Function: this piece ties a gripper to its levelling rod, so that the gripper stays level while the forearm moves.

The wrist axis is the origin, x forward, z up; the piece stands upright beside the gripper's servo. Two horizontal plates, each 3 mm thick, face each other across a 2.5 mm gap centred on z = 0. Both have a window there, 12.3 mm long in x, with 3.3 mm of width beside the servo. The piece must be held by these two plates once they are clamped together.

An M3 wrist screw enters at the origin, along grooves 0.3 mm deep in the plates' facing sides, and an M3 pin for the rod at (9.5, 17) mm. Neither may turn in the piece. The rod pulls or pushes with about 3 N.

A screwdriver with a 4 mm blade comes down at x = 15.5 mm after the piece is in place. Expect 2,000 a year, indoors.

The two plates can hold the piece by its shape alone. A block 12 mm long and 8.5 mm high fills both windows and the gap. A bar 2.5 mm high and 24 mm long crosses it and is trapped between the plates, 6 mm on each side. That stops it from lifting or tilting without a screw of its own.

From the block a leg 6.4 mm wide leans forward to the rod's pin. It ends at x = 12.7 mm, 0.8 mm clear of the screwdriver. The rod's 3 N at about 19 mm gives some 60 N mm, or 3 MPa in a 6.4 × 3 mm leg.

It is laser-cut from 3 mm acrylic, which fits the 3.3 mm beside the servo. Both holes are 2.6 mm, so the M3 screws form tight threads and don't turn. Chamfers of 0.6 mm on the block lead it into the windows.

The model, in CadQuery:

```python
"""Wrist upright, drawn lying flat: y here is the brief's z, and z here runs through the thickness, toward the servo."""

from math import atan2, degrees, dist
import cadquery as cq

T = 3  # black acrylic with its brown masking left on
TAB_LEAD = 0.6  # chamfer that leads a tab into its slot
FORM_D = 2.6  # an M3 screw forms its own thread, and the friction locks it
EAR_T = 2.5
FRONT_CORNER = (9.5, 17)
INSERT_L, INSERT_BAR = 12, 24
UPRIGHT_ROOT, UPRIGHT_R = (-1.5, 0), 3.2


def heading(a, b):
    return degrees(atan2(b[1] - a[1], b[0] - a[0]))


def bar(a, b, width):
    middle = ((a[0] + b[0]) / 2, (a[1] + b[1]) / 2)
    return (
        cq.Workplane("XY")
        .pushPoints([middle])
        .slot2D(dist(a, b) + width, width, heading(a, b))
        .extrude(T)
    )


def insert_block():
    """A block as high as both plates and their gap, with a bar that is clamped between the plates."""
    return (
        cq.Workplane("XY")
        .rect(INSERT_L, EAR_T + 2 * T)
        .extrude(T)
        .edges("|Z")
        .chamfer(TAB_LEAD)
        .union(cq.Workplane("XY").rect(INSERT_BAR, EAR_T).extrude(T))
    )


upright = (
    insert_block()
    .union(bar(UPRIGHT_ROOT, FRONT_CORNER, 2 * UPRIGHT_R))
    .faces(">Z")
    .workplane(origin=(0, 0, T))
    .pushPoints([(0, 0), FRONT_CORNER])
    .hole(FORM_D)
)

result = upright
```
